- The runner on which one side of a heavy drone stands. Datum: its mid-length.
- Two leg fittings slip over it, centred 147 mm either side of the datum. Each is 60 mm long with a 30.2 mm bore, and is bonded on.
- Two rubber collars, 60 mm long, are centred at ±292 mm. They are made to grip a 30 mm diameter and are the only parts that touch flat ground.
- Each collar carries 250 N when the drone stands loaded. Landings at 2 m/s without the load come on top.
- The collars must not creep off the ends.
- Four people carry the drone, so every gram counts.
- Wet ground and grit. 200 a year.

Bending between collar and leg fitting governs. The collar's middle lies 115 mm from the fitting's end face: 250 N x 0.115 m = 29 N m. A 30 x 1.5 mm tube has a section modulus of 912 mm³, so it sees 32 MPa standing. In 7075-T6 it would yield at roughly fifteen times that load, and this reserve is for landings. A 2 mm wall would add about 80 g per skid.

It is catalogue tube, sawn to 712 mm and anodised. That leaves 34 mm beyond each collar, so one that creeps doesn't drop off at once.

There are no holes. The fittings are bonded and the collars grip by their stretch, so nothing weakens the tube where it bends most.

The part in CadQuery (millimetres):

```python
"""Skid. It runs along x from one end at x = 0, so the brief's datum, its mid-length, is at x = 356."""

import cadquery as cq

GEAR_D = 30
TUBE_WALL = 1.5
SKID_L = 712

result = (
    cq.Workplane("YZ")
    .circle(GEAR_D / 2)
    .circle(GEAR_D / 2 - TUBE_WALL)
    .extrude(SKID_L)
)
```
